Users reach a pipette's battery through the back of its head, without tools. Please design what closes that opening, flush with the head's given outer surface.

The opening's flat rim is the datum: y counts up from its lower edge, depths outward from the rim, x from the middle. At the lower edge the shell has a ledge, 16 mm wide, whose inner face lies at depth 2.5 mm; a rib 1.5 mm wide stands in its middle. At the top the shell offers an edge 8 mm wide, at y 53.2 mm and 7 mm inside the rim.

Three cells, 31.2 mm wide together and 23 g, reach depth 1.4 mm between y 13.5 and 43.5 mm, and must stay in their tray when the pipette is turned over. Two charging pins, 2 mm thick, end at depth 5 mm at x ±7, y 46.7 mm. Round each pin, a guide of the tray, 4.4 mm thick, ends at depth 1.8 mm. A stand must be able to touch the pins.

The outside is wiped with 70% ethanol. Yearly number: 10,000.

With no tools allowed, the door hooks in at the bottom and snaps at the top. It is moulded in PC-ABS, as a 2 mm skin that continues the head.

Two tabs, 4.8 mm wide and 1.2 mm thick, reach 1.8 mm behind the ledge, one on each side of its rib, which centres the door.

The latch is an arm 6 mm wide and 1.2 mm thick, with a barb that overlaps the shell's edge by 0.55 mm. Bending it that far at 7.5 mm from its root strains it by 1.5 x 1.2 x 0.55 / 7.5² = 1.8%, which PC-ABS can take for a short snap. The barb slopes at 45° on its holding side, so a pull on the door frees it.

For that pull, a thumbnail slot of 7.4 x 1.3 mm lies in the upper end. It is blind, so wiping liquid can't enter there.

Two ribs end 0.2 mm short of the cells and keep them down. The charging pins pass through 2.7 mm holes.

CAD program (CadQuery, mm):

```python
"""Battery door, in the head's frame: the brief's datum, the rim's lower edge, lies at y 4, z -25.5, and depths run toward -z."""

import math
import cadquery as cq

TILT = 27
LEAN = math.tan(math.radians(TILT))
HEAD = cq.Plane(origin=(0, -9.5, 286), xDir=(1, 0, 0), normal=(0, -1, LEAN))


def face_y(z):
    return HEAD.origin.y + (z - HEAD.origin.z) * LEAN


GRIP_Z, RIDGE_Y, TOP_FALL = 164, 19.5, 19  # the flat top falls to the rear from its ridge; the seam runs forward to that ridge, so that the shells draw
ROWS = [
    (GRIP_Z, 13.9, -13.9, 0, 13.9, 0, 0),
    (176, 14.6, -14.7, 0, 14.2, 0, 0),
    (194, 16.2, -16.6, 0, 14.8, 0, 0),
    (212, 17.8, -18.8, 0, 15.8, 0, 0),
    (228, 18.4, -20.5, 0, 17, 0.05, 0),
    (243, 18.4, -21.5, -1, 17, 0.1, 0),
    (254, 17.6, -21.8, -3, 13.5, 0.15, 0),
    (264, 17.5, face_y(264), -2.5, 13.5, 0.25, 0),
    (272, 17.9, face_y(272), 0, 17.5, 0.45, 0),
    (281, 18.8, face_y(281), 7.5, 25, 0.9, 0),
    (294, 20.7, face_y(294), 16, 32.5, 1, 0),
    (310, 21.6, face_y(310), 22.6, 39.3, 1, 0.15),
    (323, 21.6, face_y(323), 24.5, 41.8, 1, 0.7),
    (331, 21.3, face_y(331), 21, 43.6, 1, 1),
    (334, 21, face_y(334), RIDGE_Y, 44.4, 1, 1),
    (335.6, 20.5, face_y(335.6), RIDGE_Y, 44.3, 1, 1),
    (336.4, 17, face_y(336.4), RIDGE_Y, 42.8, 1, 1),
    (337.1, 11, 16.7, RIDGE_Y, 40, 1, 1),
    (337.4, 5, 17.8, RIDGE_Y, 36, 1, 1),
]
ROUND = [(math.cos(math.radians(a)), math.sin(math.radians(a))) for a in range(0, 91, 10)]
SQUARE = [(1, 0), (0.99, 0.2), (0.96, 0.4), (0.905, 0.58), (0.825, 0.73), (0.715, 0.85), (0.57, 0.935), (0.4, 0.98), (0.2, 0.997), (0, 1)]
SHOULDERED = [(1, 0), (0.993, 0.18), (0.985, 0.36), (0.97, 0.52), (0.915, 0.65), (0.77, 0.79), (0.58, 0.895), (0.39, 0.958), (0.2, 0.99), (0, 1)]  # the rear half at the top
WALL = 2
SEAM_GAP = 0.1
CELL_D = 10.4
CELL_Y = 32.5
TRAY_Z = -16.5
DOOR_Y, DOOR_Z, TAB_Z = 4, -25.5, -28  # the opening's lower edge, its flat rim and the ledge's inner face
TABS, TAB_W, TAB_T = (-3.4, 3.4), 5, 1.3
CATCH_Y = 57.2
CATCH_Z = -18.5
BARB = 0.55
LATCH_W = 6
LATCH_T = 1.2
NOTCH_Z, NOTCH = DOOR_Z - 1.9, (7.4, 1.3)  # a blind slot for a thumbnail, in the door's upper end
CONTACTS = [(-7, 50.7), (7, 50.7)]
CONTACT_D = 2
GUIDE_END = -27.3


def mix(a, b, t):
    return [p + (q - p) * t for p, q in zip(a, b)]


def faired(rows, steps=12):
    """Close rows on the smooth curve that the given ones control."""
    knots = [rows[0], *(mix(a, b, 0.5) for a, b in zip(rows[1:-2], rows[2:-1])), rows[-1]]
    spans = zip(knots, rows[1:-1], knots[1:])
    return [mix(mix(a, b, k / steps), mix(b, c, k / steps), k / steps) for a, b, c in spans for k in range(steps)] + [rows[-1]]


FINE = faired(ROWS)


def row_at(z):
    k = min(max(sum(r[0] <= z for r in FINE), 1), len(FINE) - 1)
    return mix(FINE[k - 1], FINE[k], (z - FINE[k - 1][0]) / (FINE[k][0] - FINE[k - 1][0]))


def seam_y(z):
    return row_at(z)[3]


def stations(inset=0):
    """The rows of the housing's rear skin, or of a surface that lies inset under it."""
    rows = []
    for z, *_ in FINE[::2]:
        z -= inset
        near = [(row_at(z + inset * math.sin(a)), inset * math.cos(a)) for a in map(math.radians, range(-90, 91, 3))]
        square, top = row_at(z)[5:]
        z -= top * inset ** 2 / 8  # the top is thicker, for its lip
        rows.append((z, min(r[1] - d for r, d in near), seam_y(z), min(r[4] - d for r, d in near), square, top))
    return rows


def skin(inset=0):
    """The rear half of the housing as a solid; an inset one reaches past the seam."""
    sections = []
    for z, half, seam, back, square, top in stations(inset):
        rim = seam + SEAM_GAP / 2 - 0.6 * inset
        deep, fall = back - rim, top * math.tan(math.radians(TOP_FALL))
        quarter = [mix(mix(a, b, square), c, top) for a, b, c in zip(ROUND, SQUARE, SHOULDERED)]
        points = [
            cq.Vector(half * u, rim + deep * v, z - fall * (rim + deep * v - seam))
            for u, v in quarter + [(-u, v) for u, v in quarter[-2::-1]]
        ]
        ways = [cq.Vector(-0.035 * half, way * deep, -way * deep * fall) * quarter[1][1] for way in (1, -1)]
        arch = cq.Edge.makeSpline(points, tangents=ways, parameters=list(range(len(points))), scale=False)
        sections.append(cq.Wire.assembleEdges([arch, cq.Edge.makeLine(points[-1], points[0])]))
    return cq.Solid.makeLoft(sections)


def pad(plane, width, height, depth, draft=0.0, corner=0.0):
    """A rectangular block that stands on a plane and widens away from it."""
    sections = []
    for rise in (0, depth):
        grow = abs(rise) * math.tan(math.radians(draft))
        section = cq.Sketch().rect(width + 2 * grow, height + 2 * grow)
        if corner:
            section = section.vertices().fillet(corner + grow).reset()
        sections.append(section.moved(cq.Location(cq.Vector(0, 0, rise))))
    return plane.placeSketch(*sections).loft(ruled=True)


def upright(y, z, x=0):
    """A plane that faces forward."""
    return cq.Workplane("XZ", origin=(x, y, z))


def level(z, y=0, x=0):
    return cq.Workplane("XY", origin=(x, y, z))


def door_room(gap=0.0):
    return pad(level(DOOR_Z, DOOR_Y + gap + 30), 60, 60, -20, -3)


def nail_notch():
    return pad(upright(CATCH_Y + 0.2, NOTCH_Z), *NOTCH, -20, 1, 0.5)


def latch():
    """The door's latch; its barb slopes both ways, so that it draws the door shut and lets go under a thumbnail."""
    arm, crest, root = CATCH_Y - 0.2, CATCH_Z + BARB, 0.4
    points = [
        (arm - LATCH_T - root, DOOR_Z),
        (arm + root, DOOR_Z),
        (arm, DOOR_Z + root),
        (arm, CATCH_Z - 0.2),
        (CATCH_Y + BARB, crest),
        (CATCH_Y + BARB, crest + 0.4),
        (arm - 0.2, crest + 2.2),
        (arm - 1, crest + 2.2),
        (arm - LATCH_T, DOOR_Z + root),
    ]
    return cq.Workplane("YZ").polyline(points).close().extrude(LATCH_W / 2, both=True)


head = cq.Location(HEAD).inverse
hollow = cq.Workplane(obj=skin(WALL).moved(head)).cut(
    pad(level(DOOR_Z, CATCH_Y + 2), NOTCH[0] + 2.6, 8, -6, 1)  # a block at the rim carries the latch
)
door = cq.Workplane(obj=skin().moved(head)).cut(hollow)
for x in TABS:
    door = door.union(pad(level(TAB_Z + TAB_T, DOOR_Y, x), TAB_W, 3.6, -TAB_T - 2.2, 1))
door = door.intersect(door_room(0.2))
for x in TABS:
    door = door.union(pad(level(TAB_Z + TAB_T, DOOR_Y - 0.3, x), TAB_W - 0.2, 3, 0.1 - TAB_T))
door = door.union(latch()).cut(nail_notch())
for y in (CELL_Y - 8, CELL_Y + 8):  # ribs that hold the cells down
    door = door.union(pad(level(TRAY_Z - CELL_D - 0.2, y), 16, 1, -4.7, 1))
for x, y in CONTACTS:
    start, depth = (CONTACT_D + 0.7) / 2, GUIDE_END + 35
    guide = cq.Solid.makeCone(
        start, start + depth * math.tan(math.radians(1)), depth, cq.Vector(x, y, GUIDE_END), cq.Vector(0, 0, -1)
    )
    door = door.cut(cq.Workplane(obj=guide))

result = door
```
